- Keeps the inner rings of two 6005 ball bearings apart on a 25 mm wheel axle, so that a ring nut can clamp both rings.
- The outer rings sit against two shoulders in the housing, nominally 41 mm apart; each housing differs slightly and can be measured.
- The inner rings' side faces run from 25 to 32 mm across.
- The housing's bore around it is 40 mm.
- Wanted: no end play, and no bearing squeezed tight, after the nut is done up.
- A side push of 270 N from the wheel may pass through it, besides the nut's clamping.
- Behind a seal, turning slowly. Eight a year.

Length is the only size that matters here. Holding both housing and spacer to a few hundredths would be dear, and at eight a year it is easier to match them: measure the shoulders, then face the tube 0 to 0.02 mm shorter. The nut then clamps both rings without loading the balls hard. But this takes up at most 0.02 mm of the bearings' own play, which can be about 0.1 mm, so most of that stays as end play, and the wanted none is not met yet. So do the nut up once on trial, measure the end play with a dial gauge and face the tube shorter by that much. After the final assembly the end play is to be tested again, and the axle must still turn freely.

The rest follows from drawn 6061 tube, 30 mm outside and 26 inside. It clears the axle by 0.5 mm all round and lies wholly on the inner rings' faces. The wall has 176 mm² of section, so 270 N is only 1.5 MPa, and even 5 kN from the nut would be 28. Tumbling takes off the burrs that would otherwise spoil the measured length.

The part in FreeCAD (millimetres):

```python
"""Bearing spacer."""

import FreeCAD as App
import Part
from FreeCAD import Vector

BALL_B = 12
SHAFT_COLLAR = 30
BEARING_A = 53
BEARING_B = 106

SPACER_BORE, SPACER_L = 26, BEARING_B - BEARING_A - BALL_B

spacer = Part.makeCylinder(SHAFT_COLLAR / 2, SPACER_L)
bore = Part.makeCylinder(SPACER_BORE / 2, SPACER_L + 2, Vector(0, 0, -1))

result = spacer.cut(bore)
Part.show(result)
```
